- Stops the two landing legs of a drone from spreading when it lands hard.
- Each leg has a boss with a flat vertical face. The two faces look at each other, 142.8 apart, on one level axis.
- An M3 thumb screw comes through each boss on that axis and reaches 5.5 past its face.
- Worst pull: 510 N, with the whole landing on one skid.
- It crosses a tray through notches 7.6 wide, whose floor is 4 below the axis. It must not touch them.
- Fitted and removed by hand. Outdoors, on short grass, 3,000 a year.

This is a bar in tension with a thread in each end, so I saw it from 6 mm round 6061-T6 rod, 142.8 mm long, and only drill and tap it. That leaves 0.8 mm to each side of the notch and 1 mm below.

The weakest section is round the thread: a 6 mm rod with a 3 mm hole has 21 mm², and 510 N makes 24 MPa. A thinner rod would hold too, but would leave little wall round an M3 thread.

The threads are 8 mm deep in holes drilled to 10. The screws go in 5.5 mm, about 1.8 times their diameter, which is enough in aluminium, and they clamp the boss before they can bottom. The bosses are clamped against the rod's ends, so these are sawn square. The rod is anodised for use outdoors, with the threads masked.

The part in build123d (millimetres):

```python
"""Leg tie."""

import math
from build123d import *

X = Vector(1, 0, 0)
CUT = Mode.SUBTRACT
SIDES = (1, -1)
SHEET = 1.21
ARM_Z = 230
CLAMP_H = 19
FLOOR_TOP = ARM_Z - CLAMP_H
FLOOR_UNDER = FLOOR_TOP - SHEET
SKID_X = 146
SKID_Z = 10
LEG_LEAN = 22
LEG_L = (FLOOR_UNDER - SKID_Z) / math.cos(math.radians(LEG_LEAN))
LEG_TOP_X = SKID_X - LEG_L * math.sin(math.radians(LEG_LEAN))
KNOB_DOWN = 27
TIE_D = 6
TIE_BOSS = 8
TIE_THREAD = 8
TIE_L = round(2 * (LEG_TOP_X + KNOB_DOWN * math.sin(math.radians(LEG_LEAN))) - TIE_BOSS, 2)


def rod(at, way, d, length, draft=0.0):
    """A round boss, pin or hole from a point along a direction, narrowing by its draft."""
    plane, end = Plane(origin=at, z_dir=way), d / 2 - length * math.tan(math.radians(draft))
    return Solid.make_cone(d / 2, end, length, plane) if draft else Solid.make_cylinder(d / 2, length, plane)


def drilled(at, way, d, depth):
    """A drilled hole with its 118 degree point."""
    return rod(at, way, d, depth).fuse(Solid.make_cone(d / 2, 0, d * 0.3, Plane(origin=Vector(at) + Vector(way) * depth, z_dir=way)))


with BuildPart() as tie:
    add(rod((-TIE_L / 2, 0, 0), X, TIE_D, TIE_L))
    for s in SIDES:
        add([drilled((s * TIE_L / 2, 0, 0), -X * s, 2.5, TIE_THREAD + 2), rod((s * TIE_L / 2, 0, 0), -X * s, 3, TIE_THREAD)], mode=CUT)

result = tie.part
```
